You are designing the sheet for the inner part of a servo motor's stator: twelve teeth round a 46 mm rotor, with a bore of 47. A stack of 128 sheets makes 44.8 mm, so the yearly need is 7.68 million.

Sizes are from the motor's axis. Ready-wound coil formers, with a window 6.6 wide, slide onto each tooth from outside and fill the space from 24.65 to 33.35. An outer ring then slides on endwise. Its flats lie at 33.6, and it has a dovetail socket for each tooth, 5.4 wide at the mouth, 6.4 at the bottom and 1.2 deep; the joint is glued. Epoxy is cast round a 47 mm mandrel in the bore.

The mean field in the air gap in front of a tooth is about 0.85 T, alternating at up to 500 Hz. The teeth must stay in line while they are handled and wound.

At 500 Hz and this number, the answer is 0.35 mm silicon steel, M270-35A, from a progressive die. A tooth gathers the flux of 12.3 mm of bore, so at 6.4 wide it runs at 12.3 x 0.85 / 6.4 = 1.6 T.

The head is a dovetail, 5.3 to 6.3 wide. It never exceeds the tooth, or the coil former could not pass. It is 0.03 smaller than its socket on every face, which leaves room for glue. The shoulders beside the neck also face the ring, so flux crosses over the full 6.4.

Webs 0.4 thick and 2 wide join the shoes, so the twelve teeth are one piece and the bore is closed. Each web saturates near 2 T and leaks about 0.4 x 2 / (6.4 x 1.6) = 8% of a tooth's flux. Thinner than the sheet itself, it would not punch cleanly.

The model, in CadQuery:

```python
"""Tooth lamination."""

import math
import cadquery as cq

SLOTS = 12
SHEET = 0.35
STATOR_BORE = 47
TOOTH_W, SHOE_X, YOKE_X = 6.4, 24.6, 33.6
DOVETAIL_NECK, DOVETAIL_H, DOVETAIL_R, DOVETAIL_PLAY = 5.4, 1.2, 0.2, 0.03  # the play is off every face of the star, and is bonded
BRIDGE_T, BRIDGE_W = 0.4, 2  # webs that hold the star together
FIRST_TOOTH = 180 / SLOTS


def slope(degrees):
    return math.tan(math.radians(degrees))


def around(points, count, first=0):
    """The points, repeated count times round the axis."""
    turns = [math.radians(first + k * 360 / count) for k in range(count)]
    return [(x * math.cos(a) - y * math.sin(a), x * math.sin(a) + y * math.cos(a)) for a in turns for x, y in points]


def dovetail(play=0.0):
    """A socket of the yoke; with play, the head of a tooth."""
    flare = (TOOTH_W - DOVETAIL_NECK) / 2 / DOVETAIL_H
    side = [(x, DOVETAIL_NECK / 2 + flare * (x - YOKE_X) - play * math.hypot(1, flare)) for x in (YOKE_X - play, YOKE_X + DOVETAIL_H - play)]
    return [(x, -y) for x, y in side] + side[::-1]


def star_corners():
    """Round the star: tooth, dovetail, shoe, and the notch that leaves the web to the next shoe."""
    web, half, shoulder = STATOR_BORE / 2 + BRIDGE_T, BRIDGE_W / 2, YOKE_X - DOVETAIL_PLAY
    mouth = SHOE_X / math.cos(math.radians(FIRST_TOOTH)) - half * slope(FIRST_TOOTH)
    tooth = [(SHOE_X, -TOOTH_W / 2), (shoulder, -TOOTH_W / 2), *dovetail(DOVETAIL_PLAY), (shoulder, TOOTH_W / 2), (SHOE_X, TOOTH_W / 2)]
    notch = around([(mouth, -half), (web, -half), (web, half), (mouth, half)], 1, FIRST_TOOTH)
    return around(tooth + notch, SLOTS, FIRST_TOOTH)


lamination = (
    cq.Workplane("XY")
    .polyline(star_corners())
    .close()
    .circle(STATOR_BORE / 2)
    .extrude(SHEET)
    # the outer corners of the dovetails
    .edges("|Z")
    .filter(lambda e: math.hypot(e.Center().x, e.Center().y) > YOKE_X + DOVETAIL_H - DOVETAIL_PLAY)
    .fillet(DOVETAIL_R)
)

result = lamination
```
